This member runs along the top of each long wall of a steel switchgear house and ties its partitions together. One part should serve front and rear; 80 a year.

The house is 5758 long. Heights are from the ground. Six partitions, up to 914 apart, end at 2280 next to the wall. Their level top flanges, at 2330, begin 50 mm inside the wall's inner face, so a corner 50 × 50 is free along the whole wall. At the front, the wall sheet covers this corner's outer side up to 2330; it is bent round both ends of the house, where sheet and inside radius take 6 mm of the length each. At the rear, covers close against it and end at 2308. A gutter under the roof's seam rests on it at 2330, close to a partition.

The worst load comes in the crane. Hung by its ends, each side of the 3.4 t house bends with 16.7 kN × 5.75 m / 8 = 12 kN m. The base rail lies about 2.26 m lower, so this member is pressed with about 5.3 kN.

I fill the free corner with a stock rolled angle, 50 × 50 × 5 mm, in mild steel. It needs only a saw cut at each end, then it is welded in and painted with the house.

The level leg finishes flush with the partitions' flanges at 2330 and gives the gutter a seat. The upright leg stands on the partitions at 2280. At the front it backs the wall sheet; at the rear the covers overlap it by 28 mm, up to their top at 2308.

Under the crane its section of 475 mm² sees 5300 / 475 = 11 MPa, and the partitions hold it at least every 914 mm. That takes the walls as stiff webs, although they have door openings, so a proof lift must confirm it.

The length is 5746 mm, 6 mm short of the house at each end, which keeps it clear of the bent corners. With equal legs and no holes, the same piece fits front and rear.

The part in build123d (millimetres):

```python
"""Eave angle, drawn along z from one end, with its outer corner on x = y = 0.

In the house it lies level: that corner is against the wall at 2330, x points inward and y down.
"""

import math
from build123d import *

T = 3.04  # 11 gauge sheet, bent with an inside radius of one thickness; M6 is tapped in it, three pitches, in place of clinch nuts
BEND = 2 * T  # what a square bend takes from the outside of a corner
SWITCH_BAY, BAY, METER_BAY, FEEDERS = 680, 914, 508, 5
BAY_LINES = [SWITCH_BAY + BAY * i for i in range(FEEDERS + 1)]
LENGTH = BAY_LINES[-1] + METER_BAY
EAVE, EAVE_WALL = 50, 5  # angle under the roof
WALL_POST_BOLT = 34
X, Y, Z = Vector(1, 0, 0), Vector(0, 1, 0), Vector(0, 0, 1)
UP = (Align.CENTER, Align.CENTER, Align.MIN)


def plan(z=0):
    """Sketch plane in x and y."""
    return Plane.XY.offset(z)


def at(point, axis=Z, x_dir=None):
    """A place whose z points along axis."""
    return Location(Plane(point, x_dir or (Y if abs(axis.X) > 0.5 else X), axis))


def boss(d, points, way, length, mode=Mode.ADD):
    with Locations(*(at(p, way) for p in points)):
        Cylinder(d / 2, length, align=UP, mode=mode)


def holes(d, points, way, depth):
    boss(d, points, way, depth, Mode.SUBTRACT)


def rounded_edges(points):
    """Lines and arcs round a closed outline of (u, v) or (u, v, radius)."""
    turns = []
    for before, here, after in zip(points[-1:] + points[:-1], points, points[1:] + points[:1]):
        p = Vector(*here[:2])
        if len(here) < 3:
            turns.append((p, None, p))
            continue
        a, b = ((Vector(*q[:2]) - p).normalized() for q in (before, after))
        half = math.acos(a.dot(b)) / 2
        leg = here[2] / math.tan(half)
        turns.append((p + a * leg, p + (a + b).normalized() * (here[2] / math.sin(half) - here[2]), p + b * leg))
    for (start, middle, end), following in zip(turns, turns[1:] + turns[:1]):
        if middle is not None:
            yield Edge.make_three_point_arc(start, middle, end)
        if (following[0] - end).length > 1e-6:
            yield Edge.make_line(end, following[0])


def prism(plane, points, length, mode=Mode.ADD):
    """Extrudes an outline with rounded corners."""
    extrude(plane * Face(Wire(list(rounded_edges(points)))), length, dir=plane.z_dir, mode=mode)


length = LENGTH - 2 * BEND
legs = (EAVE, EAVE)
wall = EAVE_WALL
bolts = ()

with BuildPart() as angle:
    prism(plan(), [(0, 0), (legs[0], 0), (legs[0], wall), (wall, wall), (wall, legs[1]), (0, legs[1])], length)
    if bolts:
        holes(11, [(WALL_POST_BOLT - T, 0, z) for z in bolts], Y, wall)

result = angle.part
```
